This central housing of a splash-proof model servo carries nearly everything else. Sizes are in mm from mid-body and the base, z up.

- Joins a cover at z 2.8 and a top case at z 20.6, outline 34.6x16. Four 1.6 screws pass at x ±15.4, y ±6.1.
- Motor ⌀12x15: x -7.05, front face z 17.3, boss ⌀4x0.6, sockets ⌀1.2 at y ±4.2. Its ⌀3.2 pinion reaches z 19.9.
- Angle sensor ⌀13x4.4: x 8.9, face z 17.3, shaft ⌀2, key slot 1.1.
- Gear pins: ⌀1.2 at x 0.15 from z 15.8; ⌀1 at x -7.05 from z 22.
- First wheel ⌀12.4, z 18.6 to 19.5, on the thicker pin. Second gear ⌀11.9 from z 19.85, hollow ⌀5.7, resting at z 24.2.
- Output gear: x 8.9, z 21.4, bore ⌀4x2.1, mesh force 58 N.
- Board 15.4x13.2x0.8: centre x 7.4, underside z 4.8.
- Lead grommet at the +x end, above the lower joint.
- 200,000 a year.

The gears need steady centres in a damp place, so I mould this in PBT-GF30, which hardly swells. A 1.1 mm deck divides it, and it is cored from both sides.

The second pin has to stand directly over the motor pinion. A ⌀5.3 tower covers the pinion, cut open where the first wheel meshes. The pin's boss above stays whole all round. Both pin holes are 0.01 under size, and less than 3 mm deep, so they need no draft.

The output turns on a ⌀3.97 seat, giving 0.03 play, with the sensor shaft passing through it. Below the deck, an 8 mm deep cradle holds the motor with 0.1 or more for glue, and two pips stop it turning. Three ribs crush 0.08 to centre the sensor, a key clocks it, and a boss beside it takes a retaining screw. Ribs under the deck carry the board. A lip 0.6 high locates the top case and is cut back round the wheels.

The part in build123d (millimetres):

```python
"""Middle case."""

import math
from collections import namedtuple
from build123d import *

LENGTH, WIDTH, HEIGHT = 34.6, 16, 31  # length and width at the upper seam
CORNER_R = 0.8
SEAM_BREAK = 0.1
LOWER_SEAM, UPPER_SEAM = 2.8, 20.6
DRAFT = 0.5
COVER_DRAFT = 3
OUTPUT_X = 8.9
WALL, RIB, LEAD_IN = 1.1, 0.8, 0.3
DECK_UNDER, DECK_TOP = 17.3, 18.4
SCREW_X, SCREW_Y, POST_R = 15.4, 6.1, 1.9
SCREW_PITCH = 0.5
SCREW_CLEAR_D = 1.8
SCREW_PILOT_D = 1.3
LIP_PLAY, LIP_T, LIP_H = 0.05, 0.85, 0.6
Stage = namedtuple("Stage", "module pinion wheel pressure_angle shift centres")
PIN_CENTRES, OUTPUT_CENTRES = 7.2, 8.75
STAGE_1 = Stage(0.3, 8, 40, 20, 0.4, PIN_CENTRES)
STAGE_2 = Stage(0.28, 10, 41, 20, 0.55, PIN_CENTRES)
PINION_ADDENDUM = 0.9
WHEEL_ADDENDUM = 1
RUN_PLAY = 0.03  # gear bores and seat, moulded on ground cores to 0.01; with the teeth, under 2 degrees of play at the horn
PIN_GRIP = 0.01
SLIP_PLAY, END_PLAY, GLUE_GAP = 0.03, 0.1, 0.1
FACE_GAP = 0.35
TIP_GAP = 0.15
MIDDLE_X = OUTPUT_X - OUTPUT_CENTRES
MOTOR_X = MIDDLE_X - PIN_CENTRES
FIRST_FACE = 0.9
SECOND_FACE = 1.2
FIRST_Z = 18.6
SECOND_Z = FIRST_Z + FIRST_FACE + FACE_GAP
THIRD_Z = OUTPUT_Z = SECOND_Z + SECOND_FACE + FACE_GAP
MIDDLE_PIN_D = 1.2
MIDDLE_PIN_Z = 15.8
SECOND_PIN_D = 1
SECOND_PIN_Z = 22
PIN_BOSS_D = 3.1
TOWER_D, TOWER_ROOF, TOWER_TOP, CHAMBER_D, CHAMBER_TOP = 5.3, 21.8, 24.2, 3.6, 20.3  # over the pinion
SEAT_FOOT_D, SEAT_D, SEAT_H = 4.8, 4, 1.8  # lower bearing of the output
MOTOR_D = 12
MOTOR_BOSS_D = 4
MOTOR_BOSS_H = 0.6
MOTOR_PIP_Y = 4.2
MOTOR_PIP_D = 1.2
CRADLE_H, CRADLE_W = 8, 9
POT_D = 13
POT_H = 4.4
POT_POCKET_H = 2.8
POT_SHAFT_D = 2
CRUSH_RIBS, CRUSH_RIB_R, CRUSH = 3, 0.3, 0.08  # ribs that grip the potentiometer where the pocket's wall is backed
POT_KEY = 1
POT_SCREW_R = 8.2
POT_SCREW_ANGLE = 210
POT_SCREW_L = 4
BOARD_T = 0.8
BOARD_Z = 4.8
BOARD_RIB_X, BOARD_LEDGE_Y, BOARD_KEY_Y, BOARD_KEY_R = (4.6, 12.9), 5.7, 6.8, 0.6
NOTCH_W = 5.4
NOTCH_H = 2.8
ON_BASE = (Align.CENTER, Align.CENTER, Align.MIN)
SCREWS = [(sx * SCREW_X, sy * SCREW_Y) for sx in (-1, 1) for sy in (-1, 1)]


def lean(height, angle=DRAFT):
    """How far a drafted wall moves over this height."""
    return height * math.tan(math.radians(angle))


def polar(radius, angle):
    return radius * math.cos(angle), radius * math.sin(angle)


def level(z, x=0, y=0):
    return Plane(origin=(x, y, z))


FOOT_GROWTH = lean(UPPER_SEAM - LOWER_SEAM)  # the middle case is this much wider a side at its foot
POT_SCREW = Vector(OUTPUT_X, 0, DECK_UNDER - POT_H) + Vector(*polar(POT_SCREW_R, math.radians(POT_SCREW_ANGLE)))


def case_outline(z, grow=0):
    with BuildSketch(level(z)) as outline:
        RectangleRounded(LENGTH + 2 * grow, WIDTH + 2 * grow, CORNER_R + grow)
    return outline.sketch


def room_outline(z, inset=0):
    """The room inside the walls and the four screw posts; the lips follow it."""
    fillet_r = WIDTH / 2 - WALL - SCREW_Y
    post, bend = POST_R + inset, fillet_r - inset
    x, y = SCREW_X - POST_R - fillet_r, SCREW_Y - POST_R - fillet_r
    with BuildSketch(level(z)) as outline:
        with BuildLine():
            for sx in (-1, 1):
                Line((sx * (SCREW_X + bend), -y), (sx * (SCREW_X + bend), y))
                Line((-x, sx * (SCREW_Y + bend)), (x, sx * (SCREW_Y + bend)))
                for sy in (-1, 1):
                    turns = [(x, SCREW_Y + bend), (x + bend, SCREW_Y), (SCREW_X, y + bend), (SCREW_X + bend, y)]
                    turns = [(sx * u, sy * v) for u, v in turns]
                    for start, end, radius in zip(turns, turns[1:], (bend, -post, bend)):
                        RadiusArc(start, end, sx * sy * radius)
        make_face()
    return outline.sketch


def inside_lip(z):
    """What the lip leaves open"""
    inset = LIP_PLAY + LIP_T
    with BuildSketch(level(z)) as outline:
        Rectangle(LENGTH - 2 * (WALL + inset), WIDTH - 2 * (WALL + inset))
        with Locations(*SCREWS):
            Circle(POST_R + inset, mode=Mode.SUBTRACT)
        fillet(outline.vertices(), LEAD_IN)
    return outline.sketch


def room_prism(z0, z1, inset=0, angle=DRAFT):
    """The room from z0 up to z1, with walls that lean inward."""
    with BuildPart() as prism:
        loft([room_outline(z0, inset), room_outline(z1, inset + lean(z1 - z0, angle))], ruled=True)
    return prism.part


def count_and_shift(stage, pinion):
    if pinion:
        return stage.pinion, stage.shift
    return stage.wheel, stage.centres / stage.module - (stage.pinion + stage.wheel) / 2 - stage.shift


def tip_radius(stage, pinion=False):
    count, shift = count_and_shift(stage, pinion)
    return stage.module * (count / 2 + shift + (PINION_ADDENDUM if pinion else WHEEL_ADDENDUM))


def cored_hole(x, y, z, diameter, depth, lead_in=0.0):
    """A cored hole from its mouth at z, upward if depth is positive; it has this diameter at its far end."""
    r, way = diameter / 2, math.copysign(1, depth)
    mouth = r + (lean(abs(depth)) if abs(depth) > 3 else 0)
    rim = [(mouth + lead_in, 0), (mouth, way * lead_in)] if lead_in else [(mouth, 0)]
    with BuildPart() as hole:
        with BuildSketch(Plane(origin=(x, y, z), x_dir=(1, 0, 0), z_dir=(0, -1, 0))):
            Polygon((0, 0), *rim, (r, depth), (0, depth), align=None)
        revolve(axis=Axis((x, y, z), (0, 0, 1)))
    return hole.part


def lip(z):
    """The locating rim that enters the case part above, with its lead-in"""
    with BuildPart() as rim:
        extrude(room_outline(z, LIP_PLAY), LIP_H - LEAD_IN)
        add(room_prism(z + LIP_H - LEAD_IN, z + LIP_H, LIP_PLAY, 25))
        extrude(inside_lip(z), LIP_H, mode=Mode.SUBTRACT)
    return rim.part


def grommet_section(x, z, grow=0):
    """The notch for the lead, seen along x"""
    with BuildSketch(Plane(origin=(x, 0, z), x_dir=(0, 1, 0), z_dir=(1, 0, 0))) as section:
        Trapezoid(NOTCH_W + 2 * grow, NOTCH_H + grow, 90 - COVER_DRAFT, align=(Align.CENTER, Align.MIN))
        fillet(section.vertices().group_by(Axis.Y)[-1], CORNER_R + grow)
    return section.sketch


def middle_hollow():
    """The hollow under the deck, less the cradle, pocket and ribs that hang into it"""
    board_top, key_z, side = BOARD_Z + BOARD_T, BOARD_Z - 1, WIDTH / 2
    with BuildPart() as cradle:
        with BuildSketch(level(DECK_UNDER - CRADLE_H, MOTOR_X)):
            Circle(MOTOR_D / 2 + WALL)
            Rectangle(2 * MOTOR_D, CRADLE_W, mode=Mode.INTERSECT)
            Rectangle(RIB, 2 * side)
        extrude(amount=CRADLE_H, taper=-DRAFT)
    with BuildPart() as room:
        add(room_prism(LOWER_SEAM, DECK_UNDER))
        add(cradle.part, mode=Mode.SUBTRACT)
        # Pocket for the potentiometer, and the boss under the middle pin
        with BuildSketch(level(DECK_UNDER, OUTPUT_X)):
            Circle(POT_D / 2 + WALL)
            with Locations((BOARD_RIB_X[0] - OUTPUT_X, 0)):
                Rectangle(LENGTH / 2, WIDTH, align=(Align.MIN, Align.CENTER))
            with Locations((MIDDLE_X - OUTPUT_X, 0)):
                Rectangle(2 * PIN_BOSS_D, PIN_BOSS_D)
        extrude(amount=-POT_POCKET_H, mode=Mode.SUBTRACT)
        # Ribs on which the board lies; a round key runs on from the first pair through its notches, and the second pair joins the screw posts
        with BuildSketch(level(board_top)):
            with Locations(*[(x, way * (BOARD_LEDGE_Y + 1)) for x in BOARD_RIB_X for way in (-1, 1)]):
                Rectangle(RIB, 2)
            with Locations(*[(BOARD_RIB_X[1], way * (BOARD_LEDGE_Y + 1)) for way in (-1, 1)]):
                Rectangle(POST_R, 2, align=(Align.MIN, Align.CENTER))
        extrude(amount=DECK_UNDER - board_top, taper=-DRAFT, mode=Mode.SUBTRACT)
        with Locations(*[(BOARD_RIB_X[0], way * BOARD_KEY_Y, key_z) for way in (-1, 1)]):
            Cone(BOARD_KEY_R - LEAD_IN, BOARD_KEY_R, BOARD_Z - key_z, align=ON_BASE, mode=Mode.SUBTRACT)
        with Locations(*[(BOARD_RIB_X[0], way * BOARD_KEY_Y, BOARD_Z) for way in (-1, 1)]):
            Cone(BOARD_KEY_R, BOARD_KEY_R + lean(DECK_UNDER - BOARD_Z), DECK_UNDER - BOARD_Z, align=ON_BASE, mode=Mode.SUBTRACT)
        add(cored_hole(MOTOR_X, 0, DECK_UNDER - CRADLE_H, MOTOR_D + GLUE_GAP, CRADLE_H, LEAD_IN))
        add(cored_hole(OUTPUT_X, 0, DECK_UNDER - POT_POCKET_H, POT_D + 2 * END_PLAY, POT_POCKET_H, LEAD_IN))
        with Locations((OUTPUT_X, 0, DECK_UNDER - POT_POCKET_H + 2 * LEAD_IN)):
            with PolarLocations(POT_D / 2 - CRUSH + CRUSH_RIB_R, CRUSH_RIBS, start_angle=180 / CRUSH_RIBS):
                Cylinder(CRUSH_RIB_R, POT_POCKET_H - 2 * LEAD_IN, align=ON_BASE, mode=Mode.SUBTRACT)
        # Boss for the screw that holds the potentiometer in
        with Locations(POT_SCREW):
            Cone(PIN_BOSS_D / 2, PIN_BOSS_D / 2 + lean(POT_H), POT_H, align=ON_BASE, mode=Mode.SUBTRACT)
        add(cored_hole(*POT_SCREW, SCREW_PILOT_D, POT_SCREW_L + SCREW_PITCH, LEAD_IN))
        # Key for the potentiometer and pips for the motor
        with Locations((OUTPUT_X + POT_D / 2, 0, DECK_UNDER - POT_POCKET_H)):
            Box(2 * POT_KEY, POT_KEY, POT_POCKET_H, align=ON_BASE, mode=Mode.SUBTRACT)
        with Locations(*[(MOTOR_X, way * MOTOR_PIP_Y, DECK_UNDER - RIB) for way in (-1, 1)]):
            Cone(MOTOR_PIP_D / 2 - 2 * END_PLAY, MOTOR_PIP_D / 2 - SLIP_PLAY, RIB, align=ON_BASE, mode=Mode.SUBTRACT)
        # The pinion's chamber and the seat of the motor's boss
        add(cored_hole(MOTOR_X, 0, DECK_UNDER, MOTOR_BOSS_D + SLIP_PLAY, MOTOR_BOSS_H + END_PLAY, LEAD_IN))
        with Locations((MOTOR_X, 0, DECK_UNDER)):
            Cylinder(CHAMBER_D / 2, CHAMBER_TOP - DECK_UNDER, align=ON_BASE)
        add(cored_hole(OUTPUT_X, 0, DECK_UNDER, POT_SHAFT_D + 2 * END_PLAY, OUTPUT_Z + SEAT_H - DECK_UNDER, LEAD_IN))
        # The lower halves of the screw holes, and the grommet's notch
        add([cored_hole(x, y, LOWER_SEAM, SCREW_CLEAR_D, (UPPER_SEAM - LOWER_SEAM) / 2) for x, y in SCREWS])
        extrude(grommet_section(LENGTH / 2 - 2 * WALL, LOWER_SEAM), 3 * WALL)
    return room.part


def middle_skin():
    """The middle case from outside and from above."""
    with BuildPart() as case:
        loft([case_outline(LOWER_SEAM, FOOT_GROWTH), case_outline(UPPER_SEAM)], ruled=True)
        chamfer(case.edges().group_by(Axis.Z)[-1], SEAM_BREAK)
        # Gear deck and lip
        extrude(inside_lip(UPPER_SEAM), DECK_TOP - UPPER_SEAM, mode=Mode.SUBTRACT)
        add(lip(UPPER_SEAM))
        # The tower carries the second pin over the pinion; it and the lip are cut back round the wheels
        with Locations((MOTOR_X, 0, DECK_TOP)):
            Cylinder(tip_radius(STAGE_2) + TIP_GAP, TOWER_TOP - DECK_TOP, align=ON_BASE, mode=Mode.SUBTRACT)
            Cylinder(TOWER_D / 2, TOWER_ROOF - DECK_TOP, align=ON_BASE)
        with Locations((MIDDLE_X, 0, DECK_TOP)):
            clear = tip_radius(STAGE_1) + TIP_GAP
            Cone(clear, clear + lean(TOWER_TOP - DECK_TOP), TOWER_TOP - DECK_TOP, align=ON_BASE, mode=Mode.SUBTRACT)
        # The second pin's boss is whole all round, and hangs over the first wheel as a hood
        with Locations((MOTOR_X, 0, CHAMBER_TOP)):
            Cylinder(CHAMBER_D / 2, TOWER_TOP - CHAMBER_TOP, align=ON_BASE)
        # Thrust face of the first gear, and the output's seat with its ribs
        with Locations((MIDDLE_X, 0, DECK_TOP)):
            Cylinder(PIN_BOSS_D / 2, FIRST_Z - DECK_TOP, align=ON_BASE)
        with Locations((OUTPUT_X, 0, DECK_TOP)):
            Cone(SEAT_FOOT_D / 2 + lean(OUTPUT_Z - DECK_TOP), SEAT_FOOT_D / 2, OUTPUT_Z - DECK_TOP, align=ON_BASE)
            Box(RIB, WIDTH - 2 * WALL - LIP_T, RIB, align=ON_BASE)
        with Locations((OUTPUT_X, 0, OUTPUT_Z)):
            Cylinder((SEAT_D - RUN_PLAY) / 2, SEAT_H, align=ON_BASE)
        chamfer(case.edges().filter_by_position(Axis.Z, OUTPUT_Z + SEAT_H - END_PLAY, HEIGHT).filter_by(lambda e: e.is_closed), LEAD_IN)
        # Pin seats, and the upper halves of the screw holes
        for x, diameter, mouth, foot in ((MIDDLE_X, MIDDLE_PIN_D, FIRST_Z, MIDDLE_PIN_Z), (MOTOR_X, SECOND_PIN_D, TOWER_TOP, SECOND_PIN_Z)):
            add(cored_hole(x, 0, mouth, diameter - PIN_GRIP, foot - mouth, LEAD_IN), mode=Mode.SUBTRACT)
        add([cored_hole(x, y, UPPER_SEAM, SCREW_CLEAR_D, (LOWER_SEAM - UPPER_SEAM) / 2) for x, y in SCREWS], mode=Mode.SUBTRACT)
    return case.part


with BuildPart() as case:
    add(middle_skin())
    add(middle_hollow(), mode=Mode.SUBTRACT)

result = case.part
```
